- Ties the moving end of an energy chain to a sliding battery tray.
- Datum: the tray's top face, z = 0; x = 0 on its middle line; y = 0 over its saddle. The tray's front edge is at y = −63 mm.
- Fixing: two M5 in the tray at x = ±12, y = −54.
- The chain's end bracket, 50 mm wide, hangs with its upper face at z = 0 and its middle at y = −115. Two M4 screws come up through it at x = 4, y = −95 and −135. The chain leaves it at x = −20 toward −x; at one end of the travel 480 mm of it run free before the bend.
- Chain and four charging leads weigh about 2 kg and travel at 200 mm/s.
- Above the tray here stand only the heads of two M6 screws, 10 mm across and 6 mm high, at x = ±31, y = −45.
- Dry, conditioned bay; 40 a year.

Both faces to be joined lie at the same height, so no bend is needed. A flat plate on top of the tray, reaching past its edge, does the job: 40 × 96 mm, laser cut from 3 mm stainless steel, corners rounded to 4 mm.

The chain hangs 115 − 63 = 52 mm beyond the tray's edge. Its 20 N make 1.04 N m there, and with a section modulus of 40 × 3² / 6 = 60 mm³ that is 17 MPa. The free run also twists the plate. Even if all 20 N hung where the bend begins, 20 + 480 = 500 mm from the middle line, they would make 10 N m, and over 40 × 3² / 3 = 120 mm³ that is 83 MPa of shear. Together that is √(17² + 3 × 83²) = 145 MPa, and 304 stainless steel yields at about 205 MPa.

The 3 mm thickness also takes four turns of M4 thread. The bracket ends at x = 10, only 6 mm from its screws, so the same 10 N m pull each of the two with about 850 N. Over half the thread's cylinder, π × 4 × 3 / 2 = 19 mm², that is 45 MPa of shear, and the plate bears 205 / √3 = 118 MPa. That is enough, so the bracket screws in from below without loose nuts. The two tray holes are 5.5 mm clearance holes. The plate ends flush with the bracket's outer edge at y = −140. Stainless steel needs no coating that would have to be kept out of the threads.

The part in build123d (millimetres):

```python
"""Magazine chain arm."""

from build123d import *

SHUTTLE_Y = -400
CHAINS, CHAIN_END_L, CHAIN_ARM_T = {"Carriage": (14, 30, 63), "Lift": (22, 32, 55), "Magazine": (22, 50, 225)}, 30, 3  # each chain's height, width and bend radius; length of the end brackets; thickness of this plate
MAGAZINE_CHAIN_AT = (-15, -515)
CLEAR = {3: 3.4, 4: 4.5, 5: 5.5, 6: 6.6, 8: 9, 10: 11}
Z = Vector(0, 0, 1)
ON_BASE = (Align.CENTER, Align.CENTER, Align.MIN)
CUT = Mode.SUBTRACT


def at(origin, z=Z, x=None):
    """A place whose own z, and x if given, point these ways."""
    return Plane(origin=origin, z_dir=z, x_dir=x).location


def grid(xs, ys, zs):
    return [(x, y, z) for x in xs for y in ys for z in zs]


def both(size, middle=0):
    return (middle - size, middle + size)


def rounds(points, way, d, length, mode=Mode.ADD):
    with Locations(*[at(p, way) for p in points]):
        Cylinder(d / 2, length, align=ON_BASE, mode=mode)


def holes(points, way, d, depth):
    rounds(points, way, d, depth, CUT)


def prism(outline, plane, amount, mode=Mode.ADD):
    """Extrudes corners (u, v) or (u, v, radius) from a plane."""
    with BuildSketch(plane) as sketch:
        add(Face(Wire.make_polygon([corner[:2] for corner in outline])))
        for u, v, radius in (corner for corner in outline if len(corner) == 3):
            fillet(sketch.vertices().sort_by_distance((u, v, 0))[0], radius)
    extrude(sketch.sketch, amount, dir=plane.z_dir, mode=mode)


def oblong(us, vs, radius=0):
    return [(u, v, radius) if radius else (u, v) for u, v in ((us[0], vs[0]), (us[1], vs[0]), (us[1], vs[1]), (us[0], vs[1]))]


def chain_screws(kind):
    """In the tongue of a chain's end bracket, which lies on z = 0; the chain leaves its face x = 0 toward +x."""
    return grid([-CHAIN_END_L + 6], both(CHAINS[kind][1] / 2 - 5), [0])


MAGAZINE_ARM_SCREWS, MAGAZINE_CHAIN_END = grid((-12, 12), [-54], [0]), (-20, MAGAZINE_CHAIN_AT[1] - SHUTTLE_Y)

x, y = MAGAZINE_CHAIN_END
with BuildPart() as arm:  # lies on the tray; the chain's moving end hangs under it
    prism(oblong((x, -x), (y - CHAINS["Magazine"][1] / 2, -44), 4), Plane.XY, CHAIN_ARM_T)
    holes(MAGAZINE_ARM_SCREWS, Z, CLEAR[5], CHAIN_ARM_T)
    holes([(x - u, y + v, 0) for u, v, _ in chain_screws("Magazine")], Z, 4, CHAIN_ARM_T)

result = arm.part
```
